Couples a worm wheel to a fin's axle in a greased gear room, and ends the fin's travel. 40 a year.

Datum: axle axis; z = 0 at the middle of the wheel's teeth.
- Axle: 8 mm, with an M3 thread across it at z = 6.5.
- Wheel: bore 13.5, 6 wide. It sits on a bought tolerance ring, 12 x 6, which slips at 3 N m.
- Worm: 10.4 across, its axis 15.05 mm from the axle's at z = 0; its bearings are 13 across.
- The room is 60 across; its axis crosses the axle at z = -15. A flat end wall lies 12 mm from the axle's axis, parallel to it.
- The fin works 25° each way. A hard stop must act soon after that, before 30°, and stand 3 N m.
- It must come off the axle with a hexagon key. On some units the screw enters from the wall's side, on others from the opposite one.

One small piece can hold the wheel, grip the axle and be the stop, since a flat wall already stands 12 mm away. I turn and ream it from 316 bar, the same metal as a wet-end axle would have, then mill the plate and cross-drill.

The seat is 12 mm across for the tolerance ring, with a shoulder of 14 behind the wheel. A hole of 3.1 runs right through at z = 6.5, so the screw can enter from either side. At 3 N m it carries 3,000 / 8 = 375 N in each shear plane, about 84 MPa in an M3 core.

The stop is a plate of 27 x 14 x 2.5 with corners of 1.5. At rest its long side is parallel to the wall. At 28° its corner touches, 3° past the working range, and pushes with 375 N at a lever of 8 mm. It starts at z = 6.8, so it passes beside the worm and its 13 mm bearings.

The model, in CadQuery:

```python
"""Wheel hub. A cross screw, which a key reaches from the open gear room, clamps it on the axle. The wheel sits on it on a tolerance ring, which slips at 3 N m; z = 0 is the middle of the teeth"""

import cadquery as cq

WHEEL_FACE = 6
WHEEL_SEAT_R = 6
WHEEL_HUB_R = 7
WHEEL_SCREW_AT, WHEEL_SCREW_HOLE = 6.5, 3.1
DOG, DOG_AT, DOG_CORNER = (27, 14, 2.5), 6.8, 1.5  # a plate on the wheel's hub, which meets the end of the gear room at 28 degrees each way
AXLE_D = 8


def wheel_hub_section(rim):
    """rim: the radius of an oversize disc, which is then cut to the plate's outline."""
    bore, start, end = AXLE_D / 2, -WHEEL_FACE / 2 - 0.5, DOG_AT + DOG[2]
    return cq.Workplane("XZ").polyline([
        (bore + 0.4, start), (WHEEL_SEAT_R - 0.4, start), (WHEEL_SEAT_R, start + 0.4), (WHEEL_SEAT_R, WHEEL_FACE / 2), (WHEEL_HUB_R, WHEEL_FACE / 2), (WHEEL_HUB_R, DOG_AT),
        (rim, DOG_AT), (rim, end), (bore + 0.4, end), (bore, end - 0.4), (bore, start + 0.4),
    ]).close()


dog_outline = (
    cq.Workplane("XY")
    .rect(*DOG[:2])
    .extrude(2 * DOG_AT, both=True)
    .edges("|Z")
    .fillet(DOG_CORNER)
)

screw_hole = (
    cq.Workplane("XZ", origin=(0, 0, WHEEL_SCREW_AT))
    .circle(WHEEL_SCREW_HOLE / 2)
    .extrude(WHEEL_HUB_R + 0.3, both=True)
)

result = (
    wheel_hub_section(DOG[0])
    .revolve(360, (0, 0, 0), (0, 1, 0))
    .intersect(dog_outline)
    .cut(screw_hole)
)
```
